This cover closes the front half of a robot's body between a sensor slot and a ledge. People see it and brush against it.

Datum: robot's centre at floor level.
- Outline, as on the cover below the slot: 500 mm wide with straight sides, 60 mm corner radii, and a front bowed to a 308 mm radius that reaches 370 mm forward.
- Ledge above: underside at 418 mm. Its edge keeps to this outline at the sides and the middle of the front. More than 70 mm to either side of that middle it juts out past the bow, by up to 20 mm, to carry a faceted upper cover.
- Slot below: the cover may not hang lower than 242 mm.
- Rear half: a matching cover, whose edge stands 0.5 mm behind the centreline.
- Posts: outer faces 247 mm from the centreline on both sides, with M4 threads 160 mm forward, at heights of 282 and 390 mm.
- Air from 5 to 40 °C. The cover must not buckle or crack against the metal frame.
- 50 a year, with little money for tooling.

The outline curves in plan only, so a flat blank will do. White 3 mm ABS is milled to shape with its holes and bent hot over a simple form, where a moulded shell would need a large tool. A laser won't do, as it melts the edges of ABS and drives off poisonous fumes.

At the sides, the 3 mm wall fills the space between the posts' faces and the ledge's edge, so the cover is flush outside and bears on the posts inside. At the front it is flush only near the middle; beyond that the ledge overhangs it by up to 20 mm.

ABS grows more than aluminium, by roughly 0.07 mm per metre and kelvin. From the screws to the seam, 160 mm, that is about 0.4 mm over 35 K. The edge therefore stops 0.5 mm short of the centreline. At the top, 0.6 mm is left under the ledge.

The four holes are 6.1 mm, for shoulder screws with a 5.5 mm shoulder. These tighten on their own shoulders, which are 3.3 mm long, so a sheet of up to 3.3 mm can slide beneath the heads. A thicker one would be pinched. Sheet sold as 3 mm can run some 5% over, to 3.15 mm, and shoulders of just 3 mm would grip it. The screws are therefore ordered with the longer shoulders, and the sheet's thickness is checked against them.

The holes leave 0.3 mm of play all round the shoulders, which lets the cover tip forward. The screws stand 108 mm apart and the front lies 210 mm ahead of them, so it can sink by 0.6 / 108 × 210 = 1.2 mm. A lower edge at 242 mm exactly would hang that far into the slot. It therefore lies at 244 mm, and still at 242.8 mm when the front has sunk. The rear cover's designer is asked to raise its lower edge to 244 mm too, so that the two meet in line at the sides.

The model, in FreeCAD:

```python
"""Lower front shell."""

import math
import FreeCAD as App
import Part
from FreeCAD import Vector

SIDES = (-1, 1)
HALF_WIDTH = 250
HALF_LENGTH = 370  # from the robot's centre to the front; the rear repeats it
BOW_R, BOW_ANGLE, CORNER_R = 308, 49, 60
SHELL = 3
SEAM = 0.5  # half the gap between front and rear shells
SLOT_TOP = 242
SHELF_Z = 418
PLATE_T = 5
POST_Y = 160
POST_SCREW_IN = 35  # shell screws, from a post's end
SEAM_SCREW_IN = 143
FLOOR_Z = SLOT_TOP + PLATE_T
SCREW_SHOULDER = 5.5

BOW_APEX = HALF_LENGTH + BOW_R * (1 / math.cos(math.radians(BOW_ANGLE)) - 1)
BOW_CORNER = BOW_APEX - HALF_WIDTH * math.tan(math.radians(BOW_ANGLE))
CORNER_X = HALF_WIDTH - CORNER_R
CORNER_Y = CORNER_R * math.tan(math.radians((90 - BOW_ANGLE) / 2)) - BOW_CORNER

# centre, radius, start and end angle of each bend
BENDS = [
    (Vector(-CORNER_X, CORNER_Y, 0), CORNER_R, 180, 270 - BOW_ANGLE),
    (Vector(0, BOW_R - HALF_LENGTH, 0), BOW_R, 270 - BOW_ANGLE, 270 + BOW_ANGLE),
    (Vector(CORNER_X, CORNER_Y, 0), CORNER_R, 270 + BOW_ANGLE, 360),
]


def polar(centre, radius, angle):
    a = math.radians(angle)
    return centre + Vector(radius * math.cos(a), radius * math.sin(a), 0)


def bow(inset, z):
    """The edges of the bow, so far inside the shell's outer face, and its two ends."""
    up = Vector(0, 0, z)
    first = Vector(-HALF_WIDTH + inset, -SEAM, z)
    last = Vector(HALF_WIDTH - inset, -SEAM, z)
    edges, p = [], first
    for centre, radius, a0, a1 in BENDS:
        start, middle, end = [polar(centre + up, radius - inset, a) for a in (a0, (a0 + a1) / 2, a1)]
        edges.append(Part.LineSegment(p, start).toShape())
        edges.append(Part.Arc(start, middle, end).toShape())
        p = end
    edges.append(Part.LineSegment(p, last).toShape())
    return edges, first, last


def shell(z0, z1, screws):
    """A half shell with the holes for its side screws."""
    outer, outer_first, outer_last = bow(0, z0)
    inner, inner_first, inner_last = bow(SHELL, z0)
    section = Part.Face(Part.Wire([
        *outer,
        Part.LineSegment(outer_last, inner_last).toShape(),
        *inner[::-1],
        Part.LineSegment(inner_first, outer_first).toShape(),
    ]))
    sheet = section.extrude(Vector(0, 0, z1 - z0))
    holes = [Part.makeCylinder(SCREW_SHOULDER / 2 + 0.3, 4 * SHELL,
                               Vector(side * HALF_WIDTH - 2 * SHELL, -POST_Y, z), Vector(1, 0, 0))
             for side in SIDES for z in screws]
    return sheet.cut(holes)


LOWER_SCREWS = [FLOOR_Z + z for z in (POST_SCREW_IN, SEAM_SCREW_IN)]
SHELL_GAP = 0.6
SHELL_SAG = 2  # keeps the lower edge out of the slot when the front sinks on its screws

result = shell(SLOT_TOP + SHELL_SAG, SHELF_Z - SHELL_GAP, LOWER_SCREWS)
Part.show(result)
```
